To open a circuit breaker, a small latch releases a loaded link. The latch bears on a roller at the link's end, so that it can be drawn away with little effort.

- The link has two plates, 18 mm apart. A steel pin, 7.95 mm in diameter, joins them and carries the roller.
- The pin's axis is 82 mm from the link's pivot.
- The latch is a hardened steel plate, 4 mm thick, in the middle between the plates. It holds the roller with the lower edge of its face, which is drawn sharp and lies about 2 mm farther from the link's pivot than the pin's axis.
- While the link is released, the latch rides on top of the roller, on a curve of 88 mm radius about the link's pivot.
- Holding load: about 240 N.
- The roller must turn freely at every release, for 10,000 operations without greasing.
- One per breaker, 4,000 a year.

The latch's riding curve lies 88 - 82 = 6 mm from the pin's axis, so the roller is 12 mm in diameter. On an 8 mm bore that leaves a wall of 2 mm.

The contact with the latch decides the material. The latch's edge, sharp as drawn, would cut into the roller, and must be rounded to 0.5 mm before the latch is made. A 6 mm radius on this rounded edge, only 4 mm wide, under 240 N, then gives 0.418 x √(240 x 210,000 / 4 x (1/6 + 1/0.5)) = about 2,200 MPa. Hardened bearing steel stands about 4,000 MPa at rest. Soft steel would soon be dented there, and a dent would catch the latch. The roller is therefore bearing steel, turned, hardened, and ground inside and out.

The ground bore leaves 0.05 mm on the pin. The roller turns as the latch slips off, so most of the sliding moves to the smaller radius of the pin.

It is 17.8 mm long, though the latch touches only the middle 4 mm. This fills the space between the plates with 0.2 mm of play, needs no spacers, and spreads the load along the pin.

The part in FreeCAD (millimetres):

```python
"""Latch roller."""

import FreeCAD as App
import Part
from FreeCAD import Vector

bore = 8
outside = 12
length = 17.8
start = 0

base = Vector(0, 0, start)
ring = Part.makeCylinder(outside / 2, length, base)
ring = ring.cut(Part.makeCylinder(bore / 2, length, base))

result = ring
Part.show(result)
```
